The bell joins the shaft, magnet ring and two blades of a small outrunner motor. Heights are in mm above the motor's seat.

- Shaft: 2 mm, with a knurl of 2.04 at its upper end. The upper bearing's inner ring ends at 7.1 and the bell must bear on it.
- Steel magnet ring: 18 outside, 16 bore, top edge at 9. The magnets run 0.2 from the stator, so it has to be true to the shaft.
- Fixed windings and bearing tube reach 7.65, out to radius 6.5. Above the upper bearing the tube's mouth is 4.2 across; the bearing's inner ring is 3 outside, and the shield round it lies 0.1 lower.
- Two blades swing on M2 shoulder screws, 5 to each side of the axis, with 3 mm of thread. The shoulders seat at 11.2.

It turns at up to 9,170 rpm, where each blade pulls outward with about 45 N. Peak torque is 17.5 mN m. The windings need air. Dust and grass are normal. Four to an aircraft makes 800,000 a year.

With only 0.2 mm of air gap, running true comes first. I turn the bell from 6061-T6 bar, which gives the shaft bore and the ring's seat a common axis, then mill and drill it.

A 15.96 mm spigot centres the ring, which is bonded against the shoulder at 9. The disc's underside is at 8.2, clear of the windings by 0.55 mm. A 3.2 mm hub reaches down to the bearing's inner ring and touches nothing else: it overhangs that ring by 0.1 mm all round, but the shield there lies 0.1 mm lower, and the tube's mouth is 0.5 mm away.

Two windows inside a 14 mm circle let air through and save weight. The bar between them is 6.2 mm wide and carries the blades, with 2.1 mm beside each M2 hole. The thread is 2.4 mm long below a short relief that clears the screw's run-out. There 45 N over 2 x 2.4 mm is about 9 MPa on average. But the blade pulls about 2.5 mm above the top face, 4.3 mm from the middle of the thread, and so tilts the screw: 6 x 45 x 4.3 / (2 x 2.4²) adds about 101 MPa at the thread's ends. Even if the seated shoulder took none of that, 110 MPa is well below this alloy's yield of about 275 MPa.

The model, in FreeCAD:

```python
"""Motor bell. The ram that presses the shaft in lands on the top face, which sets the end play. With ring and magnets the rotor is balanced to G6.3."""

import math
import FreeCAD as App
import Part
from FreeCAD import Vector

BOND = 0.04
BELL_D = 18
BELL_Z = (8.2, 11.2)
RING_Z = (3, 9)
RING_WALL = 1
SEAT_CHAMFER = 0.2
BEARING = (2, 5, 2.3)
BELL_CHAMFER = 0.9
SHAFT_SEAT = BEARING[0]
BORE_DEPTH = 7.1
BELL_HUB_D = 3.2
WINDOW_R, WINDOW_BAR, WINDOW_CORNER = 7, 6.2, 1.1
THREAD_RELIEF = (2.1, 0.6)  # clears the run-out of the blade screws
PIVOT_R = 5
UP = Vector(0, 0, 1)
DOWN = Vector(0, 0, -1)


def rod(at, d, length, way=UP):
    """A round boss or pin of diameter d."""
    return Part.makeCylinder(d / 2, length, at, way)


def bell_windows(z, height):
    y = WINDOW_BAR / 2
    # centre of the right-hand corner arc
    cy = y + WINDOW_CORNER
    cx = math.sqrt((WINDOW_R - WINDOW_CORNER) ** 2 - cy ** 2)
    end = math.atan2(cy, cx)
    middle = (end - math.pi / 2) / 2
    mx = cx + WINDOW_CORNER * math.cos(middle)
    my = cy + WINDOW_CORNER * math.sin(middle)
    ex, ey = WINDOW_R * math.cos(end), WINDOW_R * math.sin(end)

    edges = [
        Part.LineSegment(Vector(-cx, y, z), Vector(cx, y, z)).toShape(),
        Part.Arc(Vector(cx, y, z), Vector(mx, my, z), Vector(ex, ey, z)).toShape(),
        Part.Arc(Vector(ex, ey, z), Vector(0, WINDOW_R, z), Vector(-ex, ey, z)).toShape(),
        Part.Arc(Vector(-ex, ey, z), Vector(-mx, my, z), Vector(-cx, y, z)).toShape(),
    ]
    window = Part.Face(Part.Wire(edges)).extrude(UP * height)
    return [window, window.rotated(Vector(0, 0, 0), UP, 180)]


low, top = BELL_Z
spigot = BELL_D / 2 - RING_WALL - BOND / 2
profile = [
    (SHAFT_SEAT / 2, BORE_DEPTH),
    (BELL_HUB_D / 2, BORE_DEPTH),
    (BELL_HUB_D / 2, low),
    (spigot - SEAT_CHAMFER, low),
    (spigot, low + SEAT_CHAMFER),
    (spigot, RING_Z[1]),
    (BELL_D / 2, RING_Z[1]),
    (BELL_D / 2, top - BELL_CHAMFER),
    (BELL_D / 2 - BELL_CHAMFER, top),
    (SHAFT_SEAT / 2, top),
]
points = [Vector(r, 0, z) for r, z in profile]
bell = Part.Face(Part.makePolygon(points + points[:1])).revolve(Vector(0, 0, 0), UP, 360)

cuts = bell_windows(low, top - low)
for x in (PIVOT_R, -PIVOT_R):
    cuts.append(rod(Vector(x, 0, low), 2, top - low))  # M2
bell = bell.cut(cuts)
bell = bell.cut([rod(Vector(x, 0, top), *THREAD_RELIEF, DOWN) for x in (PIVOT_R, -PIVOT_R)])

result = bell
Part.show(result)
```
